Job: turn a gear motor's rotation into the push and pull of a link, 25 times a minute for about 19 million turns.

- Motor shaft: 7 mm, with a flat that leaves 5.5 mm, over the last 10 mm. The crank's front face lies flush with the shaft's end.
- Link pin: steel spigot 4.02 mm across and 5 mm long, pressed in from the front face, 7 mm from the shaft's axis.
- Room: another pin, 4 mm across, passes 15 mm from the shaft's axis. A fixed plate stands 12 mm behind the front face.
- Torque: up to 160 N mm. Rare load on the link pin: 400 N.
- It must come off the shaft for service.
- Dry, indoors. 2,000 a year.

A round disc is the simplest shape that holds a shaft and a pin 7 mm apart, and it comes straight off the lathe. Free-cutting brass C360 drills and taps cleanly.

The disc is 22 mm across. That leaves 2 mm of metal outside the pin's hole and 2 mm of air to the passing pin. It is 8 mm thick, which gives the spigot its full 5 mm and stays 4 mm clear of the plate behind.

The bore is 7.03 mm, a close sliding fit. An M4 thread runs in from the rim, opposite the link pin, for a set screw on the shaft's flat. On that side the wall is 7.5 mm thick, so the thread is long; on the pin's side only 1.5 mm remains between the two holes. The flat takes the torque, and loosening one screw frees the crank.

The pin's hole is 4 mm and goes right through, so it can be reamed. The rims have 0.3 mm chamfers.

CAD program (CadQuery, mm):

```python
"""Crank."""

import cadquery as cq

THROW = 7
CRANK_D, CRANK_T, CRANK_BORE = 22, 8, 7.03
PIN_HOLE = 4
PIN_CHAMFER = 0.3

crank = (
    cq.Workplane("XY")
    .circle(CRANK_D / 2)
    .extrude(CRANK_T)
    .edges("%CIRCLE")
    .chamfer(PIN_CHAMFER)
    .faces(">Z")
    .workplane(origin=(0, 0, 0))
    .hole(CRANK_BORE)
    .pushPoints([(THROW, 0)])
    .hole(PIN_HOLE)
)
set_screw = cq.Workplane("YZ", origin=(0, 0, CRANK_T / 2)).circle(4 / 2).extrude(-CRANK_D)
crank = crank.cut(set_screw)  # M4, onto the motor shaft's flat

result = crank
```
